Outer tube of a telescopic measuring strut, three wanted. Measure from its lower mouth.

A clamp grips the outside, 22.225 square, from 261 up to an end wall at 309. Its cap covers the top only as far as 297. Inside, a slider 18.9 square runs the length and must not turn. A guide sleeve plugs the mouth, 23 deep, and is held by two M2.5 screws at 11.5, one in the top and one in the left side seen from the mouth. The slider's upper guide never comes below 107, so the inner tube can be greased between the two guides. A lead screw on the axis needs oil at 300, from above.

The guides drag with 26 N, the nut twists the tube with 0.34 N m, and the strut's weight bears on the mouth with 10 N sideways.

Stock square tube in 6063-T6 gives the outside, the running surface and the lock against turning in one sawn length of 309 mm. A 1.6 mm wall leaves 19.03 mm inside for the 18.9 slider. Stock tube varies by more than that play, so all three are sawn from one length, and the slider is cut to its measured bore.

From clamp to mouth it is a cantilever of 261 mm. With I = (22.2⁴ − 19.0⁴)/12, about 9,400 mm⁴, 10 N bends it by 0.09 mm at 3 MPa. That sag is repeatable, so calibration can take it up.

The openings are few and small. A slot of 12 x 3.2 mm at 75 lets grease onto the inner tube, clear of both guides. A 3 mm hole at 300 takes the oiler. The two M2.5 threads have only the wall to hold in, about three and a half turns, which is enough to locate a sleeve but wants a thread locker. The tube is anodised.

The model, in OpenSCAD:

```openscad
// Fixed tube. The solid's mouth lies at x = 0, and z is up. MOUTH, APEX, GREASE_SLOT_AT and OIL_HOLE_AT count from the strut's hinge, 143 below the mouth.

$fn = 96;
eps = 0.01;

APEX = 501;
HOUSING_FRONT = -41;
FIXED_W = 22.225;
TUBE_CORNER = 2.4;
TUBE_WALL = 1.6;
CLAMP_AT = APEX + HOUSING_FRONT;
CLAMP_END = 8;
MOUTH = 140;
MOUTH_FLANGE = 3;
SLEEVE_L = 23;
LOWER_GIB_AT = SLEEVE_L / 2;
FIXED_FROM = MOUTH + MOUTH_FLANGE;
FIXED_TO = CLAMP_AT - CLAMP_END;
BUFFER_T = 6;
GREASE_SLOT = [12, 3.2];
GREASE_SLOT_AT = [218, 2.5];
OIL_HOLE_D = 3;
OIL_HOLE_AT = FIXED_TO - BUFFER_T - 3;  // over the screw, beside the clamp's cap
SLEEVE_SCREW_D = 2.5;  // seated, they stop 0.7 short of the sliding tube

module rounded_square(width, r) {
    offset(r = r) square(width - 2 * r, center = true);
}

module tube_section(width) {
    difference() {
        rounded_square(width, TUBE_CORNER);
        rounded_square(width - 2 * TUBE_WALL, TUBE_CORNER - TUBE_WALL);
    }
}

module slot(size) {
    hull()
        for (side = [-1, 1])
            translate([side * (size[0] - size[1]) / 2, 0]) circle(d = size[1]);
}

// A hole through the top wall
module wall_hole(x, d) {
    translate([x, 0, FIXED_W / 2 - TUBE_WALL - eps])
        cylinder(d = d, h = TUBE_WALL + 2 * eps);
}

module fixed_tube() {
    difference() {
        rotate([90, 0, 90])
            linear_extrude(FIXED_TO - FIXED_FROM) tube_section(FIXED_W);

        // grease slot, in the -y wall
        translate([GREASE_SLOT_AT[0] - FIXED_FROM, -FIXED_W / 2 + TUBE_WALL + eps, GREASE_SLOT_AT[1]])
            rotate([90, 0, 0])
                linear_extrude(TUBE_WALL + 2 * eps) slot(GREASE_SLOT);

        // sleeve screws, in the top and +y walls
        for (turn = [0, -90])
            rotate([turn, 0, 0]) wall_hole(LOWER_GIB_AT, SLEEVE_SCREW_D);

        wall_hole(OIL_HOLE_AT - FIXED_FROM, OIL_HOLE_D);
    }
}

fixed_tube();
```
